A work gripper for an arm prosthesis closes two stainless steel tips on tools, handles and sheet material. Bare steel slips and marks, so each tip needs a gripping surface.
- Tip face: flat, 14 mm wide and 28 mm long up to its free end.
- Grip: up to 190 N, square to the face; the faces stay parallel.
- At the end of the jaws' travel the bare steel faces would still stand about 1.6 mm apart, yet the gripper must hold a single sheet of paper.
- Oil, dust and sharp edges wear it; the workshop must be able to replace it in minutes.
- Two a gripper, 40 grippers a year: 80.

A flat piece of rubber sheet, glued on, does all of this. It is cut by laser, needs no mould, and a worn one is peeled off and replaced.

The thickness follows from the closed jaws. Two pads of 1.5 mm fill 3.0 mm where the steel leaves 1.6, so they meet and squeeze before the travel ends, and paper is held. Thicker pads would only feel softer and cost opening.

I make it 22 × 13 mm. Half a millimetre of steel stays free along each side, so the edge is not the first thing to catch, and there is room to set the pad flush with the tip's free end. At 190 N the pressure is 0.67 MPa, mild for rubber. The corners have a 2 mm radius, because square ones peel first.

The model, in build123d:

```python
"""Tip pad."""

from build123d import *

XY = Plane.XY
PAD_T = 1.5


def cornered(*points):
    """A polygon sketch through (u, v), with a radius where a third number gives one."""
    with BuildSketch() as sketch:
        with BuildLine():
            Polyline([p[:2] for p in points], close=True)
        make_face()
        for u, v, radius in (p for p in points if len(p) == 3):
            fillet(sketch.vertices().sort_by_distance((u, v, 0))[0], radius)
    return sketch.sketch


def prism(sketch, plane, start, end, mode=Mode.ADD):
    return extrude(plane.offset(start) * sketch, end - start, dir=plane.z_dir, mode=mode)


def block(x0, x1, y0, y1, z0, z1, radius=0, mode=Mode.ADD, plane=XY):
    corner = (radius,) if radius else ()
    return prism(cornered(*((x, y, *corner) for x, y in ((x0, y0), (x1, y0), (x1, y1), (x0, y1)))), plane, z0, z1, mode)


with BuildPart() as pad:
    block(-11, 11, -6.5, 6.5, 0, PAD_T, 2)

result = pad.part
```
